This panel closes the right side of a patrol robot's body between two heights, and turns the front corner toward an open bay. Datum: floor under the axle's middle; x to the right, y to the rear, z up.

- Outer surface, shared with all neighbours: side at x 225, front at y -130, corner radius 29. Near the top the front starts to lean back, through a 150 mm radius.
- Panel below meets it at z 556, with 3 mm pins at y -60 and 110. Panel behind meets it at y 140, with pins at z 630 and 690. All pins lie at x 218.5 and reach 3 mm in.
- Hood above begins at z 735. The bay's edge is at x 193.
- Frame: outer faces at x 193, with 6 mm slots for M4 nuts. Posts run up at y -115 and 84, a rail lies at z 725.
- A stop button's housing fills y 39 to 139 from z 715 upward.
- Outdoors, rain and sun; people lean on it. Three a year.

I print it standing, in ASA for the sun, and paint it. It is 179 mm high and 270 long, with a side wall of 6 mm and 3 mm round the front corner.

Ribs reach 9 mm in from the outer face along the lower, upper and rear edges. They stiffen the wall, and the lower and rear ones hold the pins in 9 mm eyes and give the bond its area. The edge at the bay stays plain.

The frame lies 32 mm inside the surface. Five bosses of 15 mm bridge that gap: two on the front post, at z 574 and 716, two on the post at y 84, at z 615 and 690, and one on the rail at y 18. A person leaning right at a boss pushes straight through it into the frame. Each is bored 9 mm from outside, down to a 3 mm seat on the frame, so a short M4 x 8 screw clamps only 3 mm of plastic and little can creep.

A 3 mm wall, held only on the front post and the rail, would be too weak to lean on. Below the rail nothing would tie it to the frame behind the front post. Over the 255 mm from there to the rear edge, 200 N in the middle of a strip 100 mm wide gives 200 x 255 / 4 = 12,750 Nmm on a section modulus of 150 mm³, or 85 MPa, and ASA bears about 40. Hence the two bosses on the post at y 84, and the side wall of 6 mm, thickened inward. I ask the frame's designer for two more M4 nuts in that post's outer slot, slid in before the frame is bolted together. The strip's section modulus is now 600 mm³. Over the 199 mm between the posts it sees 200 x 199 / 4 / 600 = 17 MPa. At the rear edge, 56 mm past the second post, it sees 200 x 56 / 600 = 19 MPa even if the panel behind carries nothing.

Bending up and down pulls at the printed layers, which bear about 60% of the 40, or 24 MPa. At the lower edge, 59 mm under the nearest boss, they see 200 x 59 / 600 = 20 MPa even if the panel below carries nothing, and at the notch, 24 mm above the other boss, 8 MPa. A single boss at z 660 would leave 104 mm below it, and 35 MPa.

The upper rear corner is notched from y 38 and z 714, which leaves 1 mm round the stop housing.

The model, in OpenSCAD:

```openscad
// Right upper flank. Here x runs to the robot's left, so the panel lies at negative x; y and z are the brief's.

$fn = 96;
eps = 0.01;

FAR = 1200;  // beyond the robot, for open-ended cuts
SCREW_CLEAR = 4.5;  // M4, ISO 273 medium
HALF = 10;
TOP_BAR_Z = 725;
FRAME_TOP = TOP_BAR_Z + HALF;
RAIL_X = 183;
FRONT_POST_Y = -115;
MID_POST_Y = 84;
STOP_Y = 89;
STOP_Z = 763;
STOP_PLATE = [100, 96];
WALL = 3;
SIDE_WALL = 6;  // bears a lean between the bosses
RIB = 9;  // depth of the rib along each seam
BODY_X = 225;
FACE_Y = -130;
KNEE_Z = FRAME_TOP;
FACE_LEAN = 11;
KNEE_R = 150;
FACE_EDGE_R = 29;
BAY_X = -RAIL_X - HALF;
SEAM_MID_Z = 556;
SEAM_BODY_Y = 140;
SEAM_PIN_HOLE = 3.2;
SEAM_PIN_DEPTH = 6.5;
SEAM_EYE_D = 9;
BOSS_D = 15;
BOSS_SINK_D = 9;
BOSS_SEAT = 3;
// y and z of the screws into the frame
FLANK_FIXINGS = [
    [18, TOP_BAR_Z],
    [FRONT_POST_Y, 574], [FRONT_POST_Y, 716],
    [MID_POST_Y, 615], [MID_POST_Y, 690]
];

z0 = SEAM_MID_Z;
z1 = KNEE_Z;

// A box between two corners.
module span(x0, x1, y0, y1, z0, z1) {
    translate([x0, y0, z0]) cube([x1 - x0, y1 - y0, z1 - z0]);
}

// Plan of the body's right front corner, t inside the outer surface.
module plan(t) {
    rear = SEAM_BODY_Y + 10;
    hull() {
        translate([FACE_EDGE_R - BODY_X, FACE_Y + FACE_EDGE_R]) circle(FACE_EDGE_R - t);
        polygon([[t - BODY_X, 0], [t - BODY_X, rear], [0, rear], [0, FACE_Y + t]]);
    }
}

// The body around this panel, t inside the outer surface; the front face bends back at the knee.
module skin(t) {
    bend_y = FACE_Y + KNEE_R;
    bend_z = KNEE_Z - (KNEE_R - t) * tan(FACE_LEAN / 2);
    hull() {
        translate([0, 0, z0 - 10]) linear_extrude(bend_z - z0 + 10) plan(t);
        for (a = [0 : FACE_LEAN])
            translate([0, bend_y, bend_z]) rotate([-a, 0, 0]) translate([0, -bend_y, 0])
                linear_extrude(eps) plan(t);
        span(t - BODY_X, 0, 0, SEAM_BODY_Y + 10, z0, z1 + 10);
    }
}

// Places of the seam pins, with z pointing into the panel.
module at_pins() {
    x = SEAM_PIN_DEPTH - BODY_X;
    for (y = [-60, 110]) translate([x, y, SEAM_MID_Z]) children();
    for (z = [630, 690]) translate([x, SEAM_BODY_Y, z]) rotate([90, 0, 0]) children();
}

// The wall, with a rib along each seam and an eye for each pin.
module shell_wall() {
    difference() {
        union() {
            difference() {
                intersection() {
                    skin(0);
                    span(-FAR, BAY_X, -FAR, SEAM_BODY_Y, z0, z1);
                }
                intersection() {
                    skin(WALL);
                    span(-FAR, BAY_X + 1, -FAR, SEAM_BODY_Y - WALL, z0 + WALL, z1 - WALL);
                }
                skin(RIB);
            }
            at_pins() cylinder(d = SEAM_EYE_D, h = WALL);
        }
        at_pins() translate([0, 0, -eps]) cylinder(d = SEAM_PIN_HOLE, h = WALL + 2 * eps);
    }
}

// Thickens the right side inward between the ribs, clear of the pins' holes; it runs out into the front corner.
module thicken_side() {
    intersection() {
        span(-BODY_X, SIDE_WALL - BODY_X, FRONT_POST_Y, SEAM_BODY_Y - WALL, z0 + WALL, z1 - WALL);
        skin(WALL / 2);
    }
}

module stop_opening() {
    span(-FAR, BAY_X, STOP_Y - STOP_PLATE[0] / 2 - 1, SEAM_BODY_Y + 1,
         STOP_Z - STOP_PLATE[1] / 2 - 1, STOP_Z + STOP_PLATE[1] / 2 + 1);
}

// Places of the screws on the frame, with z pointing outward.
module at_fixings() {
    for (p = FLANK_FIXINGS) translate([BAY_X, p[0], p[1]]) rotate([0, -90, 0]) children();
}

// Bosses from the wall to the frame for the screws, sunk for their heads.
module screw_bosses() {
    intersection() {
        at_fixings() cylinder(d = BOSS_D, h = 200);
        skin(WALL / 2);
    }
}

module screw_holes() {
    at_fixings() {
        translate([0, 0, -eps]) cylinder(d = SCREW_CLEAR, h = BOSS_SEAT + 2 * eps);
        translate([0, 0, BOSS_SEAT]) cylinder(d = BOSS_SINK_D, h = 200);
    }
}

difference() {
    union() {
        difference() {
            union() {
                shell_wall();
                thicken_side();
            }
            stop_opening();
        }
        screw_bosses();
    }
    screw_holes();
}
```
